- Carries the electrics and the air valve inside a robot's cabinet, upright against two steel columns.
- Datum: the lower front column thread; y to the rear, z up.
- Column threads, M5 in 5 mm walls: (0, 0), (478, 0), (0, 385), (478, 385).
- DIN rail, M4 screws at (160, 200) and (420, 200), with 0.8 kg of units on it.
- Air valve, 0.28 kg, M4 at (78, 48) and (102, 72).
- Protective earth bar, M4 at (363, 70) and (441, 70).
- The units are screwed on from the front, with no access behind.
- Room: cable clips on the same columns begin 18 mm outside the thread lines; the cabinet's deck is at z 405.
- 1,000 a year.

With no access behind, every unit needs a thread in the plate itself. That settles the thickness: 4 mm of S235 gives an M4 screw nearly six turns, where 2 mm sheet would need nuts or inserts. The load is little over a kilogram, so strength isn't in question.

The plate is laser cut flat, 502 × 416 mm, and tapped in a jig. It ends 12 mm outside the column threads, 6 mm short of the cable clips, and 9 mm under the deck. The four column holes are Ø6 for M5 screws, which takes up at most 1 mm of error over the 478 mm between the columns' threads. An ordinary welded frame may be 2 mm out over that length, so this one has to be welded in a jig that holds the spacing to ±0.5 mm, top and bottom.

It is zinc plated rather than painted. The 8 µm coat leaves the M4 threads usable and keeps the seat of the earth bar conductive.

The model, in build123d:

```python
"""Mounting plate. x and y here are the brief's y and z, measured from the cabinet's origin: the datum thread lies at (130, 420). The units sit on the face at z = 4."""

from dataclasses import dataclass
from math import radians, tan
from build123d import *

PITCH = {2: 0.4, 2.5: 0.45, 3: 0.5, 4: 0.7, 5: 0.8, 6: 1, 8: 1.25, 10: 1.5}
COLUMN_Y = (-118, 118, 620)
COVER_SCREW, COVER_SCREW_Z = 12, (32, 420, 805)
PANEL_Z, RAIL_Y, RAIL_Z, VALVE_AT = (400, 820), 420, 620, (220, 480)


def section(points, rounds=()):
    """An (r, z) outline as a sketch; rounds lists (corner number, radius)."""
    with BuildSketch(Plane.XZ) as outline:
        Polygon(*points, align=None)
        for k, radius in rounds:
            fillet(outline.vertices().sort_by_distance((*points[k], 0))[0], radius)
    return outline.sketch


@dataclass
class Holes:
    """A pattern of like holes. Each place lies at a mouth, with z pointing out of the metal."""
    name: str
    places: list
    d: float
    depth: float
    through: bool = True
    thread: float = 0  # major diameter
    thread_depth: float = 0
    pitch: float = 0
    counterbore: tuple = ()
    countersink: float = 0
    reamed: bool = False
    point: float = 140  # of the drill


def tapped(name, places, m, depth, through=False, pitch=0):
    pitch = pitch or PITCH[m]
    return Holes(name, places, round((m - pitch) * 20) / 20, depth + (0 if through else 3 * pitch), through, m, depth, pitch)


def hole_tools(patterns):
    tools = []
    for h in patterns:
        r = (h.thread or h.d) / 2
        if h.counterbore:
            mouth = [(h.counterbore[0] / 2, 0.5), (h.counterbore[0] / 2, -h.counterbore[1]), (r, -h.counterbore[1])]
        elif h.countersink:
            mouth = [(h.countersink / 2 + 0.5, 0.5), (r, r - h.countersink / 2)]
        else:
            mouth = [(r, 0.5)]
        if h.through:
            end = [(r, -h.depth - 0.5), (0, -h.depth - 0.5)]
        else:
            end = [(r, -h.thread_depth), (h.d / 2, -h.thread_depth)] * bool(h.thread) + [(h.d / 2, -h.depth), (0, -h.depth - h.d / 2 * tan(radians(90 - h.point / 2)))]
        tool = turned([(0, 0.5), *mouth, *end][::-1])
        tools += [place * tool for place in h.places]
    return tools


def turned(points, holes=(), rounds=()):
    with BuildPart() as piece:
        revolve(section(points, rounds), Axis.Z)
        if holes:
            add(hole_tools(holes), mode=Mode.SUBTRACT)
    return piece.part


RAIL_SCREWS = [(RAIL_Y + y, RAIL_Z) for y in (-130, 130)]
VALVE_SCREWS = [(VALVE_AT[0] + y, VALVE_AT[1] + y) for y in (-12, 12)]
EARTH_AT = (RAIL_Y + 112, RAIL_Z - 130)
EARTH_SCREWS = [(EARTH_AT[0] + y, EARTH_AT[1]) for y in (-39, 39)]
PANEL_SCREWS = [(y, z) for y in (COLUMN_Y[1] + COVER_SCREW, COLUMN_Y[2] - COVER_SCREW) for z in COVER_SCREW_Z[1:]]
MOUNTING_PLATE = 4


def mounting_plate_outline():
    with BuildSketch() as outline:
        with Locations((COLUMN_Y[1], PANEL_Z[0])):
            RectangleRounded(COLUMN_Y[2] - COLUMN_Y[1], PANEL_Z[1] - PANEL_Z[0] - 4, 4, align=Align.MIN)
        with Locations(*PANEL_SCREWS):
            Circle(3, mode=Mode.SUBTRACT)
    return outline.sketch


def mounting_plate_holes():
    return [tapped("rail, valve and earth bar", [Pos(*p, MOUNTING_PLATE) for p in (*RAIL_SCREWS, *VALVE_SCREWS, *EARTH_SCREWS)], 4, MOUNTING_PLATE, True)]


outline = mounting_plate_outline()
thickness = MOUNTING_PLATE
holes = mounting_plate_holes()

with BuildPart() as piece:
    extrude(outline, thickness, dir=(0, 0, 1))
    if holes:
        add(hole_tools(holes), mode=Mode.SUBTRACT)

result = piece.part
```
